We need a part that keeps a gear pinion on its vertical shaft, under the turning plate of a carrying robot. The pinion has a 20 mm bore, a keyway that reaches 12.8 mm from the centre, and teeth whose root circle is 52.5 mm. The shaft ends half a millimetre below the pinion's upper face and has an M6 thread in its end, for a button-head screw with a head 10.5 mm wide and 3.3 mm high. The turning plate passes 11 mm above the pinion's face. The key carries the torque, so only the screw's clamping force acts here. Dry indoor use, 200 a year.

The screw's head is narrower than the pinion's bore, so something must bridge the two. A flat disc does it. Because the shaft ends 0.5 mm low, the disc rests on the pinion alone, and the screw draws the pinion down on to its shoulder.

Its diameter of 30 mm reaches 2.2 mm past the end of the keyway, so it bears on a full ring of steel and also shuts the key in. It stays well inside the teeth's root circle.

At 3 mm thick, disc and screw head stand 6.3 mm high and leave 4.7 mm under the turning plate. The hole is 6.6 mm, the usual clearance for M6. Mild steel S235, laser cut from sheet, needs no further work.

The model, in CadQuery:

```python
"""Pinion washer."""

import cadquery as cq

CLEAR = {3: 3.4, 4: 4.5, 5: 5.5, 6: 6.6, 8: 9.0, 10: 11.0}  # ISO 273 medium
PINION_WASHER = (30, 3)

washer = (
    cq.Workplane("XY")
    .circle(PINION_WASHER[0] / 2)
    .circle(CLEAR[6] / 2)
    .extrude(PINION_WASHER[1])
)

result = washer
```
